A quadcopter's camera hangs under the belly on four silicone dampers, so that the rotors don't shake it. This part fixes those dampers to the belly. 20 a year.

Requirements, in mm from the fixing point on the flat belly, x aft, z up:
- Belly: one M2 thread on the axis, starting 0.8 above the surface, and a 2.1 hole through the 1.3 wall at x 4.2. These are the only fixings, and the part must not turn.
- Dampers: at (±17, ±19.5), their balls' upper faces at z -3.6. Each has a 3 mm neck that snaps into a panel 1.6 thick, with a lip 4.6 across standing 1 above it.
- Below: the camera's carrier moves freely from z -8.6 down.
- Load: about 65 g hanging, three times that in a hard landing, 1.9 N in all.
- Keep it light; it flies outdoors in dry weather.

With only 1.9 N to carry, the shape is about reaching four points from one screw with little material. Sintered PA12, printed flat, suits an open frame in this number.

A 12 mm hub, 3.6 mm high, is the only surface that bears on the belly. A 1.8 mm pin beside the screw enters the second hole and stops the frame from turning. Four spokes, 5.5 mm wide, run out from the hub. From their ends pairs of 3 mm bars meet at each damper, so every damper is held from two directions.

Spokes and bars are 3.1 mm deep for stiffness and stay 0.5 mm clear of the belly. The dampers need a 1.6 mm panel, so each 6.8 mm eye has a 4.9 mm well from above. The damper's lip sits in it with 1 mm left to the belly. The screw's head is recessed 1.4 mm into the hub from below.

The part in CadQuery (millimetres):

```python
"""Damper frame. Heights are from the ground: the belly's surface, z 0 in the brief, is at z 45 here."""

import math
import cadquery as cq

SIDES = (-1, 1)
BELLY = 45
WALL = 1.3
FIT = 0.15  # seated
M2_CLEAR = 2.4
M2_SINK = 4.5  # flat recess for the screw's pan head, 4 across
DAMPERS = [(x * 17, y * 19.5) for x in SIDES for y in SIDES]
DAMPER_NECK = 3
DAMPER_FLANGE = 4.6
MOUNT_T, MOUNT_HUB_D, MOUNT_BAR, MOUNT_DEEP, SPOKE_W, EYE_PAD_D = 1.6, 12, 3, 3.1, 5.5, 6.8
FRAME_LOW, MOUNT_SEAT = 41.4, 42.8
ELBOWS = (13, 12)  # the frame's corners between its lobes, along and across
CLOCK_PIN_X, CLOCK_PIN_D = 4.2, 1.8


def rounds(spots, d, low, high):
    """Upright bosses or holes."""
    return cq.Workplane("XY", origin=(0, 0, low)).pushPoints(spots).circle(d / 2).extrude(high - low)


def bar(start, end, width):
    dx, dy = end[0] - start[0], end[1] - start[1]
    return (
        cq.Workplane("XY", origin=((start[0] + end[0]) / 2, (start[1] + end[1]) / 2, FRAME_LOW))
        .slot2D(math.hypot(dx, dy) + width, width, math.degrees(math.atan2(dy, dx)))
        .extrude(MOUNT_DEEP)
    )


along, across = ELBOWS
frame = bar((-along, 0), (along, 0), SPOKE_W).union(bar((0, -across), (0, across), SPOKE_W))
for x, y in DAMPERS:  # an open lobe to each damper
    for elbow in ((math.copysign(along, x), 0), (0, math.copysign(across, y))):
        frame = frame.union(bar(elbow, (x, y), MOUNT_BAR))

frame = (
    frame.union(rounds(DAMPERS, EYE_PAD_D, FRAME_LOW, FRAME_LOW + MOUNT_DEEP))
    .cut(rounds(DAMPERS, DAMPER_FLANGE + 2 * FIT, FRAME_LOW + MOUNT_T, BELLY))
    .union(rounds([(0, 0)], MOUNT_HUB_D, FRAME_LOW, BELLY))
    .union(rounds([(CLOCK_PIN_X, 0)], CLOCK_PIN_D, BELLY, BELLY + WALL))
    .cut(rounds([(0, 0)], M2_CLEAR, FRAME_LOW, BELLY))
    .cut(rounds([(0, 0)], M2_SINK, FRAME_LOW, MOUNT_SEAT))
    .cut(rounds(DAMPERS, DAMPER_NECK, FRAME_LOW, BELLY))
)

result = frame
```
